- Job: turn a piston's 4 mm lift into 4 mm outward travel of two gripper jaws, one each side.
- Datum: centre of the underside, z up on the piston's axis, y along jaw travel.
- Jaw pins: hardened, 2.005 mm, along x, at y ±5.25, z 6 with the jaws closed. They stay at that height and must stop after 4.1 mm.
- Jaw pockets: 4 mm wide, starting at y ±3.25 when closed. Their floors lean from y 13.2 at z 0.3 to y 8.0 at z 9.3.
- Two fixed pillars leave 7 mm across x, over y ±3; their tops are at z 13.
- A 3.99 mm sleeve enters from below and must turn freely. A 6 mm washer lies on top, and its screw needs a spanner above the pillars when lifted 4 mm.
- Load: 100 N along z, shared by both pins; play at the jaws counts in hundredths.
- Greased, 0 to 50 °C; 800 a year.

Equal lift and travel fix the slots at 45°. Each is 2.02 mm wide, which leaves 0.015 / cos 45° = 0.021 mm of play along the jaw. Its lower end stops the pin at 4.1 mm.

A quench after milling could move the slots, so the cam is milled from wear steel already at 450 HB, then ground in bore and height. At 71 N a pin, contact pressure is about 890 MPa.

The wings are 3.7 mm thick, with 0.15 mm a side in the pockets, which also keep the cam from turning. The hub widens to 5.8 mm to leave 0.9 mm beside the 4 mm bore. Gripping loads the 1.24 mm strip behind each slot. Taken as a simple beam, 71 × 8 / 4 = 142 N mm over 0.95 mm³ is about 150 MPa.

At 9.3 mm high, the lifted cam stands 0.3 mm above the pillars for the spanner. The wings' backs slope with the slots, and 2 mm rounded tips give room at the pocket floors.

The model, in CadQuery:

```python
"""Cam."""

import math
import cadquery as cq

STROKE = 4  # of each jaw
RESERVE = 0.1  # travel past the stroke to the head's own stop
EDGE = 0.2  # edge break
LEAD_IN = 0.3  # chamfer at the mouth of a fit
BASE_H = 12
ROD_Z = 18
JAW_L = 14
GROOVE_DEPTH = 1
SEAT_SPAN = 32.5  # over both finger seats, closed
END_SEAT = JAW_L - GROOVE_DEPTH
JAW_Y = SEAT_SPAN / 2 - END_SEAT  # inner face, closed
POCKET_W = 4
PIN_SEAT_D, PIN_Y = 2, 2
PIN_D = PIN_SEAT_D + 0.005  # a light press in the jaw, on both sides of its pocket
CAM_L, CAM_H, CAM_BORE = 23, 9.3, 4
HUB_W, HUB_L, HUB_ROOT = 5.8, 5.4, 0.5
BORE_EDGE = 0.1  # at the top of the bore, where the washer bears
WING_T = POCKET_W - 0.3
SLOT_ANGLE = 45  # from the piston's axis
SLOT_W = PIN_D + 0.015
SLOT_OVERRUN = 0.2
WING_WALL = 2.25  # from a slot's centre line to the wing's back
WING_TIP_R, CAM_CORNER_R = 2, 0.5
LIFT = STROKE / math.tan(math.radians(SLOT_ANGLE))
FULL_STROKE = STROKE + RESERVE
FULL_LIFT = LIFT * FULL_STROKE / STROKE
SLOT_WAY = cq.Vector(math.sin(math.radians(SLOT_ANGLE)), -math.cos(math.radians(SLOT_ANGLE)))
PIN_CLOSED = cq.Vector(JAW_Y + PIN_Y, ROD_Z - BASE_H)  # the pin's y and z in the cam
PIN_OPEN = PIN_CLOSED + cq.Vector(FULL_STROKE, -FULL_LIFT)
SLOT_ENDS = (PIN_CLOSED - SLOT_WAY * SLOT_OVERRUN, PIN_OPEN - SLOT_WAY * ((SLOT_W - PIN_D) / 2))
SLOT_ACROSS = cq.Vector(-SLOT_WAY.y, SLOT_WAY.x)


def cam_outline():
    """The cam's side in y and z, anticlockwise, with each corner's radius."""
    back = PIN_CLOSED + SLOT_ACROSS * WING_WALL
    tip = back + SLOT_WAY * ((CAM_L / 2 - back.x) / SLOT_WAY.x)
    shoulder = back + SLOT_WAY * ((CAM_H - back.y) / SLOT_WAY.y)
    half = [(CAM_L / 2, 0, CAM_CORNER_R), (tip.x, tip.y, WING_TIP_R), (shoulder.x, shoulder.y, CAM_CORNER_R)]
    return half + [(-y, z, r) for y, z, r in reversed(half)]


# A hub between the pillars, and two thinner wings
cam = (
    cq.Workplane("XY")
    .rect(HUB_W, HUB_L)
    .extrude(CAM_H)
    .union(cq.Workplane("XY").rect(WING_T, CAM_L).extrude(CAM_H))
    .edges("|Z")
    .edges(cq.selectors.BoxSelector((-HUB_W / 2 + EDGE, -HUB_L, 0), (HUB_W / 2 - EDGE, HUB_L, CAM_H)))
    .fillet(HUB_ROOT)
)
side = (
    cq.Workplane("YZ", origin=(-HUB_W, 0, 0))
    .polyline([(y, z) for y, z, _ in cam_outline()])
    .close()
    .extrude(2 * HUB_W)
)
for y, z, radius in cam_outline():
    side = side.edges("|X").edges(cq.selectors.NearestToPointSelector((0, y, z))).fillet(radius)
cam = cam.intersect(side)

# The slots, with a lead-in for the pin on either side
inner, outer = SLOT_ENDS
middle = (inner + outer) * 0.5
for way in (1, -1):
    slot = (
        cq.Workplane("YZ", origin=(-HUB_W, 0, 0))
        .center(way * middle.x, middle.y)
        .slot2D((outer - inner).Length + SLOT_W, SLOT_W, way * (SLOT_ANGLE - 90))
        .extrude(2 * HUB_W)
    )
    cam = cam.cut(slot)
mouths = [e for f in cam.faces("|X").vals() for w in f.innerWires() for e in w.Edges()]
cam = cam.newObject(mouths).chamfer(EDGE)

# Bore for the coupling sleeve, which enters from below
cam = (
    cam.faces("<Z")
    .workplane(origin=(0, 0, 0))
    .cskHole(CAM_BORE, CAM_BORE + 2 * LEAD_IN, 90)
    .faces(">Z")
    .workplane(origin=(0, 0, CAM_H))
    .cskHole(CAM_BORE, CAM_BORE + 2 * BORE_EDGE, 90)
)

result = cam
```
